This tub closes the base of a 375 g two-wheeled toy and carries its working parts. It must also catch the toy within 5° when braking pitches it forward. 200,000 a year.

Datum: floor under the axle's middle; x left, y back, z up, mm.
- Shell above: seam z 23, 69 wide from y −36 to 38, then 61 wide to 75.7, corners R15. Its 5.4 bosses end at (±17, −29.5, 38) and (±22, 64, 34); 2.6 screws.
- Drive feet: (±19.5, ±21.6, 26), 2 mm screws. Its gear covers reach out to x ±32.7 and down to z 19.8, over y ±17.6.
- Wheels: 60 diameter, inner faces x ±36.5.
- Four AAA cells along x, centred y 34.5, z 11.5; contacts 0.3 thick. Door underside z 4.5, M2 screw at y 8, tabs x ±12.
- Ball: 12 diameter, y 66; seat 14.6 wide from z 4.6; cap screws (±12, 66, 15.9).
- Switch: 6.7 × 12.7 at (−28.3, −26.2, 28), knob down, throw 2.2. A slider caps the knob: 6.4 square, with a 2.7 × 3.6 fin down through the floor.
- Six 1.1 leads, held near y 34.

One ABS injection moulding can hold the bay, screw wells, switch seat and ball cup, and 200,000 a year pays for the tool. Walls are 1.6 mm, with 2° of draft outside. At z 19.8, side walls of that thickness would stand 65.5 mm apart inside, and the drive is 65.4 mm wide over its gear covers. That would leave 0.06 mm a side, less than the mouldings vary, so the drive could bind and spread the walls. Above z 19 and over y ±18 the walls are therefore thinned to 1.3 mm from the inside, which leaves 0.38 mm a side. The thinning stops short of the switch's seat, which needs the full wall behind it.

The side walls run down into two skids inside the tyres. Their lowest point is 1.3 mm above the floor and 21 mm ahead of the axle, so they touch at about 4° of pitch. That clearance also limits the step the toy can climb to about 1 mm.

The ball's cup narrows to 10.9 mm at its mouth, so the 12 mm ball can't drop out, and its seat goes in from above.

Cups 1.6 mm deep on the four wells centre the shell's bosses before the screws go in. In the bay, rails stand in front of the contacts' edges; a plus button 0.4 mm behind them is out of reach of a cell's flat end. A comb with 1.05 mm slots grips each 1.1 mm lead and relieves the soldered joints.

CAD program (build123d, mm):

```python
"""Chassis."""

import math
from functools import cache
from build123d import *

THIN = 1.6  # inner walls, ribs and small shells
DRAFT = 1.0
RIB_DRAFT, BOSS_DRAFT = 0.6, 0.75
LEAD_IN = 0.3
PLAY = 0.2  # a side, round moving and loose parts
SEAM = 0.1
LIP, LIP_HEIGHT = 0.8, 1.4  # half-wall lip along the seams
BIG, SMALL = 2.6, 2.0  # thread-forming screws
PILOT = {BIG: 2.05, SMALL: 1.6}
BOSS = {BIG: 5.4, SMALL: 4.2}
WELL = {BIG: 5.4, SMALL: 4.3}
WELL_WALL = 1.2
WHEEL_R = 30.0
BASE_SEAM_Z = 23.0
TAIL_CORNER = 15.0
PARTITION_X, PARTITION = 34.0, 1.0  # the wall behind each wheel
BASE_SCREWS = [(17.0, -29.5, 38.0), (22.0, 64.0, 34.0)]  # x, y and height of the joint
SPIGOT, SPIGOT_PLAY = 1.6, 0.07  # each boss of the shell stands so deep in a cup on the chassis
TAIL_LIP_Y = 44.0  # from here a lip runs round the tail's seam
FLOOR_Z = 4.5
CHASSIS_WALL = 1.6
CHASSIS_DRAFT = 2.0
CHASSIS = [(0, -36.2, 0), (PARTITION_X + PARTITION / 2, -36.2, 2), (PARTITION_X + PARTITION / 2, 37.6, 2.5), (30.7, 42, 2.5), (30.7, 75.7, TAIL_CORNER), (0, 75.7, 0)]
RAMP = [(-37.2, BASE_SEAM_Z), (-9.0, FLOOR_Z)]  # the underside rises toward the front
SKID = [(-34.0, 21.6, 0), (-23.5, 0.8, 4), (-3.0, FLOOR_Z + 0.5, 0), (-3.0, 21.6, 0)]  # y and z
SKID_X = (32.1, 33.7)
CELL_D = 10.3  # IEC R03 (AAA)
CELL_PITCH = 11.0
CELL_Y = 34.5
CELL_Z = 11.5
BAY_HALF = 25.1
BAY_TOP = 17.0
DOOR = 1.5
DOOR_LEDGE = 1.0
DOOR_SCREW_Y = 8.0
DOOR_INSERT = (3.0, 4.0)  # hole and length of an M2 heat-set insert; its knurl of 3.5 melts into the hole and is left off
INSERT_BOSS = 7.0
INSERT_FLOOR = 1.0  # the screw draws the insert against this shoulder
DOOR_WASHER = (4.0, 0.3)  # grips the screw, so that it stays in the door
DOOR_TABS = (-12.0, 12.0)
DOOR_TAB = (6.0, 2.0)
CELL_RIB_X = 16.0
STRIP = 0.3
TAG = (2.5, 2.0)  # width, and length beyond its bend
COMB_Y = 34.0
COMB_TOP = 26.0
COMB_PITCH = 2.4
COMB_SLOT = (1.05, 3.4)  # width and depth; each grips one lead
LEADS = 6
BALL_D = 12.0
BALL_Y = 66.0
BALL_MOUTH_Z = 2.7
BALL_SEAT_Z = 4.6
BALL_SEAT_WALL = 1.1
BALL_CUP_Z = 11.5
BALL_CAP_SCREW_X = 12.0
BALL_CAP_SEAT = 2.6  # the bosses reach so far into it
SWITCH_AT = (-28.3, -26.2, 28.0)
SWITCH = (6.7, 12.7, 6.4)  # body of the SS12D10
SWITCH_KNOB = (3.9, 5.0)  # width and length
SWITCH_THROW = 2.2
SLIDER = (6.4, 5.4)  # its cup over the knob: width and height
SLIDER_FLOOR = 1.2
SLIDER_FIN = (2.7, 3.6, 10.0)  # width, depth and length; a finger moves its tip from below
FOOT_AT = (21.6, 19.5)
FOOT_Y = -4.0
DRIVE_ROOM = (33.05, 18.0, 19.0)  # half width, half depth and floor; it leaves 1.3 of the side walls


def tan(degrees):
    return math.tan(math.radians(degrees))


def level(z):
    return Plane.XY.offset(z)


def across(y):
    """The plane of x and z at y; its normal points to the front."""
    return Plane.XZ.offset(-y)


def beside(x):
    """The plane of y and z at x."""
    return Plane.YZ.offset(x)


def both(half):
    """A symmetric outline from its right half, which starts and ends on the centre line."""
    return half[1:-1] + [(-u, v, r) for u, v, r in half[-2:0:-1]]


def rect(u0, u1, v0, v1, r=0.0):
    (u0, u1), (v0, v1) = sorted((u0, u1)), sorted((v0, v1))
    return [(u0, v0, r), (u1, v0, r), (u1, v1, r), (u0, v1, r)]


def shifted(corners, du, dv):
    return [(u + du, v + dv, r) for u, v, r in corners]


def outline(corners, grow=0.0):
    """Lines and arcs round the corners, moved outward by grow."""
    points, bends = [Vector(u, v) for u, v, _ in corners], []
    hand = math.copysign(1, sum(a.cross(b).Z for a, b in zip(points, points[1:] + points[:1])))
    for k, p in enumerate(points):
        a, b = (p - points[k - 1]).normalized(), (points[(k + 1) % len(points)] - p).normalized()
        turn = math.atan2(a.cross(b).Z, a.dot(b))
        q = p + Vector(a.Y + b.Y, -a.X - b.X) * (hand * grow / (1 + a.dot(b)))
        r = corners[k][2] and max(corners[k][2] + grow * math.copysign(1, turn * hand), 0.25)
        run = r * math.tan(abs(turn) / 2)
        bends.append((q - a * run, q + (b - a).normalized() * (r / math.cos(turn / 2) - r), q + b * run) if r else (q,))
    edges = []
    for bend, following in zip(bends, bends[1:] + bends[:1]):
        if len(bend) == 3:
            edges.append(Edge.make_three_point_arc(*bend))
        if (following[0] - bend[-1]).length > 1e-6:
            edges.append(Edge.make_line(bend[-1], following[0]))
    return edges


def profile(corners, grow=0.0):
    return Face(Wire(outline(corners, grow)))


def prism(plane, corners, length, draft=0.0, grow=0.0):
    """The outline drawn along the plane's normal; it spreads by the draft, or narrows by a negative one."""
    near = plane * Wire(outline(corners, grow))
    if not draft:
        return Solid.extrude(Face(near), plane.z_dir * length)
    return Solid.make_loft([near, plane.offset(length) * Wire(outline(corners, grow + abs(length) * tan(draft)))], ruled=True)


def brick(x0, x1, y0, y1, z0, z1):
    return prism(level(z0), rect(x0, x1, y0, y1), z1 - z0)


def turned(at, way, points):
    """A round feature from (radius, distance) points, about the line from at along way."""
    section = Face(Wire.make_polygon([(r, 0, h) for r, h in points]))
    return Plane(at, z_dir=way) * Solid.revolve(section, 360, Axis.Z)


def rod(at, way, length, d, draft=0.0):
    return turned(at, way, [(0, 0), (d / 2, 0), (d / 2 + length * tan(draft), length), (0, length)])


def socket_hole(at, way, depth, d):
    """A plain hole with a lead-in, from its mouth inward."""
    return turned(at, way, [(0, -0.05), (d / 2 + LEAD_IN + 0.05, -0.05), (d / 2, LEAD_IN), (d / 2, depth), (0, depth)])


def pilot(at, way, depth, screw, d=None):
    """The hole that a screw forms its thread in; it is drafted, and has its size one and a half diameters down."""
    r = lambda deep: (d or PILOT[screw]) / 2 + (1.5 * screw - deep) * tan(RIB_DRAFT)
    return turned(at, way, [(0, -0.05), (r(0) + LEAD_IN + 0.05, -0.05), (r(LEAD_IN), LEAD_IN), (r(depth), depth), (0, depth)])


def boss(at, way, length, screw):
    """A screw boss, from its free end toward its root."""
    return rod(at, way, length, BOSS[screw], BOSS_DRAFT)


def well(at, way, length, screw):
    """The tube that sinks a screw's head, from the face that bears on the boss outward."""
    return rod(at, way, length, WELL[screw] + 2 * WELL_WALL, RIB_DRAFT)


def well_bore(at, way, length, screw):
    r, clear = WELL[screw] / 2, screw / 2 + 0.15
    return turned(at, way, [(0, -0.1), (clear, -0.1), (clear, THIN), (r, THIN), (r + (length - THIN) * tan(RIB_DRAFT), length), (0, length)])


def trimmed(features, outside):
    """Ribs and bosses, ended inside the wall that they grow from."""
    return [solid for feature in features for solid in feature.cut(outside).solids()]


UP = (0, 0, 1)
DOWN = (0, 0, -1)
CELLS_Y = [CELL_Y + (k - 1.5) * CELL_PITCH for k in range(4)]
BAY_Y = (CELLS_Y[0] - CELL_PITCH / 2, CELLS_Y[-1] + CELL_PITCH / 2)
PLATE_X = BAY_HALF - SEAM  # the back of the contact plates
DOOR_TOP = FLOOR_Z + DOOR
DOOR_JOINT_Z = FLOOR_Z + 2 * THIN
DOOR_SEAT_Z = DOOR_JOINT_Z + DOOR_WASHER[1]
INSERT_TOP = DOOR_SEAT_Z + INSERT_FLOOR + DOOR_INSERT[1]
DOOR_END = BAY_Y[1] + DOOR_LEDGE
TAB_SILL = DOOR_END + 1.3  # where the floor starts that the door's tabs lie on
FEET = [(x, y) for x in (FOOT_AT[1], -FOOT_AT[1]) for y in (FOOT_AT[0], -FOOT_AT[0])]
LINKS = [(way, CELL_Y + k * CELL_PITCH) for way, k in ((1, -1), (-1, 0), (1, 1))]  # side and y; with the two ends, they set the cells in series
ENDS = [(-1, CELLS_Y[0]), (-1, CELLS_Y[-1])]  # minus and plus
COMB_X = [(k - (LEADS - 1) / 2) * COMB_PITCH for k in range(LEADS)]
BALL_SEAT_R = BALL_D / 2 + PLAY + BALL_SEAT_WALL
BALL_CAP_Z = BALL_D + BALL_SEAT_WALL + PLAY
BALL_CAP_SCREWS = [(x, BALL_Y, BALL_CAP_Z + BALL_CAP_SEAT) for x in (BALL_CAP_SCREW_X, -BALL_CAP_SCREW_X)]
SLIDER_Z = SWITCH_AT[2] - SWITCH_KNOB[1] - PLAY - SLIDER_FLOOR  # the underside of its cup


def tail_lip(inner, outer, height):
    """The band round the tail's seam, between two depths below the chassis's outside."""
    half, end = CHASSIS[-2][:2]
    plan, low = rect(-half, half, 0, end, TAIL_CORNER), level(BASE_SEAM_Z - SEAM)
    band = prism(low, plan, height, 0, -outer) - prism(low, plan, height, 0, -inner)
    return band & brick(-60, 60, TAIL_LIP_Y - PLAY * (inner > CHASSIS_WALL), 80, 0, 40)


@cache
def chassis_body(depth):
    (y0, z0), (y1, z1) = RAMP
    with BuildPart() as tub:
        add(prism(level(BASE_SEAM_Z - SEAM + (depth > 0)), [(u, v, r and r + depth * (r < 5)) for u, v, r in both(CHASSIS)], -22, -CHASSIS_DRAFT, -depth))
        add(prism(beside(-50), [(y0 - (y1 - y0) * 0.2, z0 - (z1 - z0) * 0.2, 0), (y1, z1, 5), (80, z1, 0), (80, 40, 0), (-50, 40, 0)], 100, 0, -depth), mode=Mode.INTERSECT)
    return tub.part


def bay_room(grow):
    """The battery bay, or its walls."""
    return prism(level(BAY_TOP + grow), rect(-BAY_HALF, BAY_HALF, *BAY_Y), FLOOR_Z - BAY_TOP - grow + (0.5 if grow else -1), RIB_DRAFT, grow)


def door_outline():
    x, (front, rear), lug = BAY_HALF + DOOR_LEDGE, BAY_Y, 3.8
    return both([(0, DOOR_SCREW_Y - lug, 0), (lug, DOOR_SCREW_Y - lug, lug - 0.2), (lug, front - DOOR_LEDGE, 0.3), (x, front - DOOR_LEDGE, 1), (x, rear + DOOR_LEDGE, 1),
                 (0, rear + DOOR_LEDGE, 0)])


def tab_windows():
    """Through the bay's rear wall, for the door's tabs."""
    return [brick(x - DOOR_TAB[0] / 2 - PLAY, x + DOOR_TAB[0] / 2 + PLAY, BAY_Y[1] - 1, TAB_SILL, FLOOR_Z - 1, FLOOR_Z + CHASSIS_WALL + 2) for x in DOOR_TABS]


def tag_windows():
    """Each contact's tag comes up through one, and is bent down on the bay's wall."""
    half = TAG[0] / 2 + LEAD_IN
    return [brick(way * (BAY_HALF + THIN + 0.5), way * (BAY_HALF - 1.2), y - half, y + half, BAY_TOP, BAY_TOP + THIN + 1) for way, y in LINKS + ENDS]


def chassis_wells(feature):
    return [feature((way * x, y, z), DOWN, z - 2, BIG) for x, y, z in BASE_SCREWS for way in (1, -1)]


def switch_plan(wide, long, *_):
    x, y, _ = SWITCH_AT
    return rect(x - wide / 2, x + wide / 2, y - long / 2, y + long / 2)


def slider_way(wide, long, *_):
    """The room that a part of the slider needs from off to on."""
    return switch_plan(wide + 2 * PLAY, long + SWITCH_THROW + 4 * PLAY)


def slider_recess(grow):
    """In the underside, below the switch."""
    return prism(level(SLIDER_Z - PLAY - THIN + grow), slider_way(SLIDER[0], SLIDER[0]), -10, DRAFT, grow)


def ball_cup():
    """Its mouth is narrower than the ball, and the ball's seat stands on its ledge."""
    r, wide = BALL_D / 2 + PLAY, BALL_SEAT_R + SEAM
    return [(r - 0.75, BALL_MOUTH_Z), (r, BALL_SEAT_Z), (wide, BALL_SEAT_Z), (wide + 0.1, BALL_CUP_Z - LEAD_IN), (wide + 0.1 + LEAD_IN, BALL_CUP_Z)]


def drive_room():
    """Thins the side walls beside the drive's gear covers."""
    half, deep, low = DRIVE_ROOM
    return prism(level(low), rect(-half, half, -deep, deep), BASE_SEAM_Z + 1 - low, CHASSIS_DRAFT)


def skid(way):
    plan = prism(level(1), rect(way * SKID_X[0], way * SKID_X[1], -40, 0), BASE_SEAM_Z, RIB_DRAFT)
    return plan & prism(beside(-PARTITION_X - 2), SKID, 2 * PARTITION_X + 4)


def spigot_cup(at):
    """On a screw well: it takes the end of the shell's boss."""
    r, wide = BOSS[BIG] / 2 + SPIGOT_PLAY, WELL[BIG] / 2 + WELL_WALL
    return turned(at, UP, [(r, 0), (wide, 0), (wide - 0.05, SPIGOT), (r + 0.03 + LEAD_IN, SPIGOT), (r + 0.03, SPIGOT - LEAD_IN)])


x, y, z = SWITCH_AT
r = BALL_SEAT_R + SEAM
outside = brick(-60, 60, -60, 80, -5, BASE_SEAM_Z - 1) - chassis_body(CHASSIS_WALL / 2)
with BuildPart() as chassis:
    add(chassis_body(0))
    add([skid(way) for way in (1, -1)])
    add(chassis_body(CHASSIS_WALL), mode=Mode.SUBTRACT)
    add(drive_room(), mode=Mode.SUBTRACT)
    add(tail_lip(CHASSIS_WALL, CHASSIS_WALL - LIP, LIP_HEIGHT))
    feet = [boss((*at, WHEEL_R + FOOT_Y), DOWN, WHEEL_R + FOOT_Y - (BAY_TOP + 0.5 if at[1] > 0 else 8), SMALL) for at in FEET]
    door_boss = [rod((0, DOOR_SCREW_Y, DOOR_SEAT_Z + THIN), DOWN, 4.7, 9.6, RIB_DRAFT),
                 rod((0, DOOR_SCREW_Y, INSERT_TOP), DOWN, DOOR_INSERT[1], INSERT_BOSS, BOSS_DRAFT)]
    cap_bosses = [boss(at, DOWN, at[2] - FLOOR_Z - 1, SMALL) for at in BALL_CAP_SCREWS]
    ledge = prism(level(DOOR_TOP + 1.3), door_outline(), -2.5, 0, 1.2)
    pads = [prism(level(z + SWITCH[2] / 2), switch_plan(*SWITCH), -20, RIB_DRAFT, 1.3),
            prism(level(BASE_SEAM_Z - 1.5), rect(-PARTITION_X, x, y - SWITCH[1] / 2, y + SWITCH[1] / 2), -14, RIB_DRAFT, 1.0)]
    web = prism(level(BALL_CUP_Z), rect(-4.5, 4.5, BAY_Y[1] + 1, BALL_Y - 5), FLOOR_Z + 1 - BALL_CUP_Z, DRAFT)  # ties the ball's cup to the bay
    add(trimmed(chassis_wells(well) + feet + door_boss + cap_bosses + pads + [bay_room(THIN), ledge, web], outside))
    add([spigot_cup((way * u, v, w)) for u, v, w in BASE_SCREWS for way in (1, -1)])
    add(turned((0, BALL_Y, 0), UP, [(0, BALL_MOUTH_Z), (r + 0.2, BALL_MOUTH_Z), (r + 1.4, FLOOR_Z + 0.3), (r + 1.3, BALL_CUP_Z), (0, BALL_CUP_Z)]))
    add([bay_room(0), prism(level(DOOR_TOP), door_outline(), -3, 0, SEAM), *tab_windows(), *tag_windows(), slider_recess(0)], mode=Mode.SUBTRACT)
    add([rod((0, DOOR_SCREW_Y, DOOR_SEAT_Z), DOWN, 4, 7.0, DRAFT), rod((0, DOOR_SCREW_Y, DOOR_SEAT_Z), UP, INSERT_FLOOR, SMALL + 0.3),
         socket_hole((0, DOOR_SCREW_Y, INSERT_TOP), DOWN, DOOR_INSERT[1], DOOR_INSERT[0])], mode=Mode.SUBTRACT)
    for way, rails in ((1, (0, 2, 4)), (-1, (0, 1, 3, 4))):  # rails in front of the contacts' edges
        for k in rails:
            middle, face = BAY_Y[0] + k * CELL_PITCH, PLATE_X - STRIP - SEAM
            ends = max(middle - 1.9, BAY_Y[0] - 0.5), min(middle + 1.9, BAY_Y[1] + 0.5)
            add(prism(level(DOOR_TOP + SEAM), rect(way * (face - 1.1), way * (face - 0.1), *ends), BAY_TOP - DOOR_TOP + 0.4, 0.5))
            ends = max(middle - 0.8, BAY_Y[0] - 0.5), min(middle + 0.8, BAY_Y[1] + 0.5)
            add(prism(level(DOOR_TOP + SEAM), rect(way * (face - 0.5), way * (BAY_HALF + 0.6), *ends), BAY_TOP - DOOR_TOP + 0.4, 0.5))
    beds = [rod((-BAY_HALF, y, CELL_Z), (1, 0, 0), 2 * BAY_HALF, CELL_D + 0.3) for y in CELLS_Y]
    for way in (1, -1):  # cradles for the cells
        add(prism(level(CELL_Z + 2.2), rect(way * CELL_RIB_X - 0.6, way * CELL_RIB_X + 0.6, BAY_Y[0] - 0.5, BAY_Y[1] + 0.5), BAY_TOP - CELL_Z - 1.7, DRAFT).cut(*beds))
    add(prism(level(COMB_TOP), rect(COMB_X[0] - 2, COMB_X[-1] + 2, COMB_Y - 0.6, COMB_Y + 0.6), BAY_TOP + 0.5 - COMB_TOP,
              RIB_DRAFT))  # a comb relieves the leads' joints
    gap, floor = COMB_SLOT[0] / 2, COMB_TOP - COMB_SLOT[1]
    notch = [(-gap, floor, 0), (gap, floor, 0), (gap + 0.03, COMB_TOP - 0.5, 0), (gap + LEAD_IN, COMB_TOP, 0), (-gap - LEAD_IN, COMB_TOP, 0),
             (-gap - 0.03, COMB_TOP - 0.5, 0)]
    add([prism(across(COMB_Y + 1), shifted(notch, u, 0), 2) for u in COMB_X], mode=Mode.SUBTRACT)
    add(chassis_wells(well_bore) + [pilot(at, DOWN, 7.2, SMALL) for at in BALL_CAP_SCREWS + [(*spot, WHEEL_R + FOOT_Y) for spot in FEET]], mode=Mode.SUBTRACT)
    add(turned((0, BALL_Y, 0), UP, [(0, BALL_MOUTH_Z), *ball_cup(), (0, BALL_CUP_Z)]), mode=Mode.SUBTRACT)
    add(prism(level(z), switch_plan(*SWITCH), SWITCH[2], DRAFT, SEAM), mode=Mode.SUBTRACT)
    add(prism(level(SLIDER_Z - PLAY), slider_way(SLIDER[0], SLIDER[0]), z - SLIDER_Z + PLAY, RIB_DRAFT), mode=Mode.SUBTRACT)
    with BuildSketch(level(SLIDER_Z)):  # slot for the slider's fin
        add(profile(slider_way(*SLIDER_FIN)))
    extrude(amount=-2 * THIN, mode=Mode.SUBTRACT)

result = chassis.part
```
